This cover closes the rod end of a miniature air cylinder and holds the rod's bush and seal holder in line. Measure from the centre of its joint face, looking at the cylinder from outside.

The body's end is 24 x 14 mm. The body's underside bolts to a flat plate, which the cover must never touch. Two M3 x 8 cap screws at (9, 4) and (−9, −4) must reach 5.2 mm into the body, heads not proud. A 3 mm dowel stands 2.5 mm out of the body at (8.5, −3.5).

The bush is 8.04 mm across, needs at least 3 mm of support, and has a 9.4 mm flange on the inside. The seal holder's head, 11.23 mm js6 and 2.4 mm long, surrounds that flange. It must stay in the cover by itself, and the body must not hold the cover off its joint. The holder's 10.96 mm spigot centres the cover in the body's 11 mm seat.

A hard landing pushes the holder outward with 900 N. Yearly need: 10,000.

Notches, a pocket and a thin block at 10,000 a year point to die casting, in A380. The joint face and the seats are turned in one chucking, so bush and holder share a centre line.

The recess is 11.2 mm H7 and 2.5 mm deep. Against the js6 head that is always at least 0.006 mm tight, and the 2.4 mm head stays 0.1 mm short of the body. The 8 mm bush seat runs on for 3.5 mm, which makes the cover 6 mm thick.

Screw length leaves 2.8 mm under each head, so the notches are 3.2 mm deep and hide the 3 mm heads.

At 23.6 x 13.6 mm the cover is set back 0.2 mm a side. The dowel's hole has 0.1 mm of play and the holder's spigot 0.04 mm, which together let a corner drop 0.11 mm. The screws' 3.4 mm holes alone would allow 0.24 mm.

Sides are drafted 2°, and a core thins the solid corner opposite the dowel.

The part in build123d (millimetres):

```python
"""Front cover. The bush and the seal holder are pressed into it, and shut the rod seal in between them."""

import math
from build123d import *

M3_CLEAR = 3.4  # ISO 273 medium
DRILL_POINT = 140
DOWEL_PLAY = 0.1
LEAD_IN = 0.3
SEAL_LEAD = 30  # lead-in angle of the recess for the seal holder's head, from the axis
BODY_W = 24
BODY_H = 14
SCREW_Y, SCREW_Z = 9, 4
DOWEL_D = 3
DOWEL_AT = (8.5, -3.5)  # in a corner without a screw
SCREW_HOLES = [(side * SCREW_Y, side * SCREW_Z) for side in (1, -1)]  # on either end, seen from outside
COVER_T = 6
SET_BACK = 0.2  # a side, so that only the body touches the machine
COVER_W, COVER_H = BODY_W - 2 * SET_BACK, BODY_H - 2 * SET_BACK
COVER_DRAFT = 2
COVER_EDGE = 0.4
NOTCH_DEPTH = 3.2
NOTCH_R = 3.5  # walls stand so far from the screw
CORE_DRAFT, CORE_TIP = 3, 0.8
POCKET_D, POCKET_DEPTH = 4, 3.5  # core in the full corner opposite the dowel
POCKET_AT = (-DOWEL_AT[0], -DOWEL_AT[1])
DOWEL_ROOM_DEPTH, JIG_DRILL_POINT = 3, 118
BUSH_D = 8
HEAD_ROOM_D, HEAD_DEPTH = 11.2, 2.5  # recess for the seal holder's head


def tan(degrees):
    return math.tan(math.radians(degrees))


def point_length(d, angle=DRILL_POINT):
    """Length of a drill's point."""
    return d / 2 / tan(angle / 2)


def half_section(points):
    """Sketch through (radius, z) points, to revolve about Z."""
    with BuildSketch(Plane.XZ) as section:
        with BuildLine():
            Polyline(*points, close=True)
        make_face()
    return section.sketch


def cored_hole(d, depth, lead=0):
    """The room of a drafted core with a rounded tip: d across at z = 0, from -lead to depth."""
    with BuildPart() as core:
        with BuildSketch(Plane.XY.offset(-lead)):
            Circle(d / 2 + lead * tan(CORE_DRAFT))
        extrude(amount=lead + depth, taper=CORE_DRAFT)
        fillet(core.faces().sort_by(Axis.Z)[-1].edges(), CORE_TIP)
    return core.part


def dowel_room():
    """The room of the drilled hole in a cover that takes the dowel, from z = 0 up."""
    d = DOWEL_D + DOWEL_PLAY
    with BuildPart() as room:
        revolve(half_section([
            (0, 0), (d / 2 + LEAD_IN, 0), (d / 2, LEAD_IN), (d / 2, DOWEL_ROOM_DEPTH), (0, DOWEL_ROOM_DEPTH + point_length(d, JIG_DRILL_POINT))]), Axis.Z)
    return room.part


def cover_blank():
    """A drafted block with two screw notches, a core and the dowel's hole. The joint face is z = 0."""
    pocket, dowel_hole = cored_hole(POCKET_D, POCKET_DEPTH), dowel_room()
    with BuildPart() as blank:
        with BuildSketch():
            Rectangle(COVER_W, COVER_H)
        extrude(amount=COVER_T, taper=COVER_DRAFT)
        with BuildSketch(Plane.XY.offset(COVER_T - NOTCH_DEPTH)):
            with Locations(*[(y + math.copysign(NOTCH_R, y), z + math.copysign(NOTCH_R, z)) for y, z in SCREW_HOLES]):
                RectangleRounded(4 * NOTCH_R, 4 * NOTCH_R, NOTCH_R)
        extrude(amount=NOTCH_DEPTH, taper=-COVER_DRAFT, mode=Mode.SUBTRACT)
        rims = blank.faces().sort_by(Axis.Z)[-1].edges()
        corners = [e for e in blank.edges().filter_by(GeomType.LINE) if abs(e.tangent_at().Z) > 0.9
                   and (abs(e.center().X) > COVER_W / 2 - 1 or abs(e.center().Y) > COVER_H / 2 - 1)]
        fillet(rims + corners, COVER_EDGE)
        with Locations(POCKET_AT):
            add(pocket, mode=Mode.SUBTRACT)
        with Locations(DOWEL_AT):
            add(dowel_hole, mode=Mode.SUBTRACT)
    return blank.part


def front_cover_inside():
    """(radius, z) from the joint face outward: seat of the seal holder's head, seat of the bush."""
    r = HEAD_ROOM_D / 2
    return [(r + LEAD_IN * tan(SEAL_LEAD), 0), (r, LEAD_IN), (r, HEAD_DEPTH),
            (BUSH_D / 2 + LEAD_IN, HEAD_DEPTH), (BUSH_D / 2, HEAD_DEPTH + LEAD_IN), (BUSH_D / 2, COVER_T)]


blank = cover_blank()
with BuildPart() as cover:
    add(blank)
    revolve(half_section([(0, 0), *front_cover_inside(), (0, COVER_T)]), Axis.Z, mode=Mode.SUBTRACT)
    with Locations(*SCREW_HOLES):
        Hole(M3_CLEAR / 2)

result = cover.part
```
